Behind the motor of a spin rinse dryer, a plastic laminate cam holds the rotor upright while a cassette is loaded. This part carries the cam on the shaft and clamps the encoder disc.

- Shaft tail: 15.98 mm across and 17.9 mm long from its shoulder, then an M12 thread. A nut presses on a washer 24 mm across.
- A 5 x 5 x 12 mm key lies 3 mm deep in the shaft.
- The encoder disc, 0.91 mm thick, lies against the shoulder. A 3 x 8 mm pin at radius 20 mm, 90° clockwise from the key as seen from the door, must fix its angle.
- Optical forks reach in to radius 35 mm beside the disc.
- The cam is 9.5 mm thick with a 26 mm bore. Two M5 x 16 screws on 1 mm washers pass through it at radius 27.5 mm, 20° clockwise from the key and opposite.
- The cam holds 0.5 N m at rest and turns at up to 2,600 rpm.
- Dry air; 150 a year.

The shaft nut must clamp the disc hard without crushing the laminate cam. A spigot therefore passes right through the cam and ends flush with its face. The 24 mm washer bears only on the spigot's end, which is 25 mm across inside its chamfer.

- **Length:** flange and spigot make 17.5 mm. With the disc that is 18.4 mm, 0.5 mm more than the shaft's seat, so the nut clamps the stack and not the shaft.
- **Flange, 66 mm across:** it backs the disc out to radius 33 mm and clears the forks by 2 mm.
- **Flange thickness, 8 mm:** the cam's screws get 5.5 mm of thread and stop 2.5 mm short of the disc.
- **Torque:** 0.5 N m at radius 27.5 mm is 9 N on each of two screws, so aluminium threads are enough.
- **Pin hole:** 2.98 mm, for a press fit.

It is turned from 6061 bar, and the keyway is broached. The key and the drilled holes fix the angles of disc and cam to the shaft.

CAD program (build123d, mm):

```python
"""Cam hub. The cam seats at z = 0, z runs toward the disc and the door, and the key lies toward +x."""

import math
from build123d import *

PIN_FIT = 0.02
Z = Vector(0, 0, 1)
CAM_KEY = (5, 12, 3)
TAIL_D = 16
CAM_HUB_D, CAM_HUB_T, CAM_SEAT = 66, 8, 26
DISC_PIN, DISC_PIN_AT = (3, 8), (0, -20)
CAM_T = 9.5
CAM_SCREW_R = 27.5
CAM_SCREW_ANGLE = -20
LOW = (Align.CENTER, Align.CENTER, Align.MIN)
CORNER = (Align.MIN,) * 3


def aim(at, way, x=None):
    return Plane(origin=at, x_dir=x, z_dir=way).location


def polar(r, angle):
    return r * math.cos(math.radians(angle)), r * math.sin(math.radians(angle))


def circle_of(r, count, start=0):
    return [polar(r, start + 360 * k / count) for k in range(count)]


def at_z(z, points):
    return [(x, y, z) for x, y in points]


def drill(d, depth, mouths, way=-Z):
    with Locations(*[aim(p, way) for p in mouths]):
        Cylinder(d / 2, depth, align=LOW, mode=Mode.SUBTRACT)


def lead_in(d, wide, mouths, way=-Z, angle=45):
    """Chamfers the mouths of bores, at that angle to the axis."""
    with Locations(*[aim(p, way) for p in mouths]):
        Cone(d / 2 + wide, d / 2, wide / math.tan(math.radians(angle)), align=LOW, mode=Mode.SUBTRACT)


def block(x0, x1, y0, y1, z0, z1, mode=Mode.ADD):
    with Locations((x0, y0, z0)):
        Box(x1 - x0, y1 - y0, z1 - z0, align=CORNER, mode=mode)


def outline(points, plane=Plane.XY):
    """A closed outline; a third number rounds that corner."""
    flat = [p[:2] for p in points]
    clockwise = sum(a[0] * b[1] - b[0] * a[1] for a, b in zip(flat, flat[1:] + flat[:1])) < 0
    with BuildSketch(plane) as sketch:
        Polygon(*(flat[::-1] if clockwise else flat), align=None)
        for p in points:
            if len(p) > 2 and p[2]:
                fillet(sketch.vertices().sort_by_distance((p[0], p[1], 0))[0], p[2])
    return sketch.sketch


def turn(*points, mode=Mode.ADD):
    """Revolves an outline of radii and heights about z."""
    revolve(outline(list(points), Plane.XZ), Axis.Z, mode=mode)


def steps(start, *lands):
    """The outline of a solid stepped round: each land is its diameter and the height where it ends."""
    points = [(0, start)]
    for d, end in lands:
        points += [(d / 2, points[-1][1]), (d / 2, end)]
    return points + [(0, points[-1][1])]


def keyway_depth(key, d):
    """From the axis to the keyway's floor in the hub."""
    wide, long, deep = key
    return d / 2 + wide - deep + 0.3


def keyway(key, d, z0, z1):
    block(0, keyway_depth(key, d), -key[0] / 2, key[0] / 2, z0, z1, Mode.SUBTRACT)


with BuildPart() as part:
    turn(*steps(-CAM_T, (CAM_SEAT - 0.05, 0), (CAM_HUB_D, CAM_HUB_T)))
    chamfer(part.edges().group_by(Axis.Z)[0], 0.5)
    drill(TAIL_D, CAM_T + CAM_HUB_T, [(0, 0, CAM_HUB_T)])
    lead_in(TAIL_D, 0.3, [(0, 0, CAM_HUB_T)])
    drill(DISC_PIN[0] - PIN_FIT, CAM_HUB_T, [(*DISC_PIN_AT, CAM_HUB_T)])  # the pin keys the encoder disc
    keyway(CAM_KEY, TAIL_D, -CAM_T, CAM_HUB_T)
    drill(5, CAM_HUB_T, at_z(CAM_HUB_T, circle_of(CAM_SCREW_R, 2, CAM_SCREW_ANGLE)))

result = part.part
```
